A garden spotlight's front glass, a tempered disc 72 mm across and 3 mm thick, needs a seal that also keeps it off the metal round it. Measured from the floor of the seat in the housing, the seat is 76 mm across with a 65.4 mm bore inside it, and the bezel's flat roof comes to rest 10.5 mm up, open inside 60.6 mm. The lamp's front stands 4.7 mm above the floor and must not touch the glass. Spray to IP66 comes from outside, and the housing may reach about 90 °C. The owner lifts glass and seal out together at each lamp change, so they must stay together in the hand. Yearly need: 50,000.

One silicone ring of U section does both jobs: it stands the heat, and it stretches over the glass and grips it, the groove being 2.5 mm wide for 3 mm of glass.

Under the glass is a foot 8.5 mm high, over it a 1 mm lip. With the glass in, the ring stands 12.5 mm tall in a 10.5 mm space, so 9.5 mm of rubber is squeezed by 2 mm, or 21%. The foot takes 1.8 mm of that and holds the glass 6.7 mm up, 2 mm clear of the lamp. The tall foot also means that 0.5 mm of stack error changes the squeeze by only 5 points.

The outside is 75.6 mm, an easy fit in the seat, with 1.8 mm of rubber between the glass's edge and the metal. The bore is 66 mm. The ring is compression moulded round a core with a disc that forms the groove; stripping it off stretches the bore from 66 to 72 mm, or 9%.

The part in CadQuery (millimetres):

```python
"""Gasket. A ring of U section that is stretched over the lens: it seals on the seat and under the bezel, and keeps the glass off the metal"""

import cadquery as cq

LENS_D = 72
GASKET_ID, GASKET_OD, GASKET_EDGE = 66, 75.6, 0.8
FOOT_T, GROOVE_W, LIP_T = 8.5, 2.5, 1  # the gasket under the glass, its groove, which grips the glass, and its lip over it
GASKET_H = FOOT_T + GROOVE_W + LIP_T

bore, outside, groove = GASKET_ID / 2, GASKET_OD / 2, LENS_D / 2
outer_edge = cq.selectors.RadiusNthSelector(-1)

gasket = (
    cq.Workplane("XZ")
    .polyline([
        (bore, 0), (outside, 0), (outside, GASKET_H), (bore, GASKET_H), (bore, FOOT_T + GROOVE_W),
        (groove, FOOT_T + GROOVE_W), (groove, FOOT_T), (bore, FOOT_T),
    ])
    .close()
    .revolve(360, (0, 0, 0), (0, 1, 0))
    .faces("<Z").edges(outer_edge).fillet(0.5)
    .faces(">Z").edges(outer_edge).fillet(GASKET_EDGE)
)

result = gasket
```
